This part hangs a gearmotor under a robot's frame, with the robot's arm turning in front.

Datum: the motor's axis and the part's front face.

- Frame: a seat 44 mm wide, 63 mm above the axis, with weld beads beside it. Two M6 screws come down 21 mm behind the front, 13 mm either side; two 4 mm dowels at 7 mm behind, 16 mm either side.
- Gearmotor: 56 mm round, its face 10 mm behind the front, with a 32 mm pilot 4 mm high and four M5 threads on a 45 mm circle, level and upright.
- Angle sensor: a 32 mm body sunk 5 mm into the front on the axis. Its M3 screw is at 24 mm radius and its lead leaves rearward at 34 mm, both 60° above level, outward.
- Stop pin: 12 mm, held 16 mm deep, 26.4 mm outward and 38.9 mm up. It takes 140 N, 38 mm in front.
- Motor torque 6 N·m, 12 for a moment.
- 30 a year.

Everything here must agree with one axis, so I mill it from solid aluminium, 75 mm wide and 31 mm thick.

One 32 mm bore runs through the 10 mm front wall. The motor's pilot fills 4 mm from behind and the sensor 5 mm from the front, so both are centred by the same cut. Behind it a 57 mm recess takes the gear case with 0.5 mm all round and leaves 9 mm side walls. The motor screws' heads are sunk 5.5 mm, which leaves 4.5 mm under them.

On top, a channel 56 mm wide and 4 mm deep meets the seat and clears the weld beads. The M6 threads are 15 mm deep, since aluminium needs the length.

The stop pin is pressed into an 18 mm deep bore. Its moment, 140 N × 38 mm = 5.3 N·m, is spread along 16 mm of hold, with 5 mm of wall on the thin side. A 5 mm hole, eased at the rear, lets the sensor's lead out over the gear case.

The model, in CadQuery:

```python
"""Motor block. The origin is on the motor's axis at the front face; x points outward, y down and z forward.

The second numbers in BLOCK_SCREWS and BLOCK_DOWELS count along the axis from the arm's middle, 44 mm in front of that face.
"""

import cadquery as cq
from math import cos, radians, sin

LEAD = 0.5  # lead-in chamfers
PRESS = 0.025
CLEAR = {3: 3.4, 4: 4.5, 5: 5.5, 6: 6.6}
PITCH = {3: 0.5, 4: 0.7, 5: 0.8, 6: 1, 8: 1.25}
BLOCK_W, BLOCK_T, BLOCK_RISE = 75, 31, 67
BLOCK_FRONT = -44
BLOCK_WALL = 10  # in front of the gear case, which is sunk in the block
CASE_PLAY = 1
FACE_CBORE_D, FACE_CBORE = 9.5, 5.5
BLOCK_SCREWS, BLOCK_TAP = [(-13, -65), (13, -65)], 15  # M6, down through the frame
BLOCK_DOWELS = [(-16, -51), (16, -51)]
DOWEL_D = 4
DOWEL_DEEP = 10
SEAT_T = 4
SEAT_CHANNEL = 56
SEAT_RISE = BLOCK_RISE - SEAT_T
CASE_D = 56
PILOT_D = 32
FACE_PCD = 45
ARM_H = 18
SENSOR_ANGLE = -60
SENSOR_M, SENSOR_SCREW_R, SENSOR_TAP = 3, 24, 6.5
SENSOR_LEAD_R = 34
SENSOR_LEAD_HOLE = 5
BUFFER_ANGLE, BUFFER_ALONG = -32, 43  # raised 32 degrees above level, the arm meets a rubber buffer on the stop pin, 43 mm along the arm
BUFFER_D = 20
STOP_PIN_D = 12
STOP_PIN_DEEP = 18
STOP_PIN_BORE = STOP_PIN_D - PRESS  # P7


def polar(r, angle):
    return r * cos(radians(angle)), r * sin(radians(angle))


BUFFER_AT = tuple(a + b for a, b in zip(polar(BUFFER_ALONG, BUFFER_ANGLE),
                                        polar((ARM_H + BUFFER_D) / 2, BUFFER_ANGLE - 90)))
SENSOR_SCREW, SENSOR_LEAD = polar(SENSOR_SCREW_R, SENSOR_ANGLE), polar(SENSOR_LEAD_R, SENSOR_ANGLE)
FACE_HOLES = [polar(FACE_PCD / 2, 90 * k) for k in range(4)]


def turned(*corners):
    """A half section of (radius, z) corners, revolved about z."""
    return cq.Workplane("XZ").polyline(corners).close().revolve(360, (0, 0), (0, 1))


block = cq.Workplane("XY", origin=(0, -BLOCK_RISE, -BLOCK_T)).box(
    BLOCK_W, BLOCK_RISE + BLOCK_W / 2, BLOCK_T, centered=(True, False, False))
channel = cq.Workplane("XY", origin=(0, -BLOCK_RISE, -BLOCK_T)).box(
    SEAT_CHANNEL, SEAT_T, BLOCK_T, centered=(True, False, False))
pilot, recess = PILOT_D / 2, (CASE_D + CASE_PLAY) / 2
bore = turned((0, 0), (pilot, 0), (pilot, LEAD - BLOCK_WALL), (pilot + LEAD, -BLOCK_WALL), (recess, -BLOCK_WALL),
              (recess, LEAD - BLOCK_T), (recess + LEAD, -BLOCK_T), (0, -BLOCK_T))
block = block.cut(channel).cut(bore)

front = cq.Workplane("XY")
seat = cq.Workplane("XZ", origin=(0, -SEAT_RISE, 0))
back = cq.Workplane(cq.Plane(origin=(*SENSOR_LEAD, -BLOCK_T), xDir=(1, 0, 0), normal=(0, 0, -1)))
screws = [(x, y - BLOCK_FRONT) for x, y in BLOCK_SCREWS]
dowels = [(x, y - BLOCK_FRONT) for x, y in BLOCK_DOWELS]

block = (
    block.copyWorkplane(front)
    .pushPoints(FACE_HOLES)
    .cboreHole(CLEAR[5], FACE_CBORE_D, FACE_CBORE, BLOCK_WALL)
)
block = (
    block.copyWorkplane(seat)
    .pushPoints(screws)
    .hole(6, BLOCK_TAP)
    .pushPoints(screws)
    .hole(6 - PITCH[6], BLOCK_TAP + 3 * PITCH[6])
    .pushPoints(dowels)
    .hole(DOWEL_D, DOWEL_DEEP)
)
block = (
    block.copyWorkplane(front)
    .pushPoints([BUFFER_AT])
    .cskHole(STOP_PIN_BORE, STOP_PIN_BORE + 2 * LEAD, 90, STOP_PIN_DEEP)
    .pushPoints([SENSOR_SCREW])
    .hole(SENSOR_M, SENSOR_TAP)
    .pushPoints([SENSOR_SCREW])
    .hole(SENSOR_M - PITCH[SENSOR_M], SENSOR_TAP + 3 * PITCH[SENSOR_M])
)
block = (
    block.copyWorkplane(back)
    .pushPoints([(0, 0)])
    .cskHole(SENSOR_LEAD_HOLE, SENSOR_LEAD_HOLE + 2 * LEAD, 90)
)

result = block
```
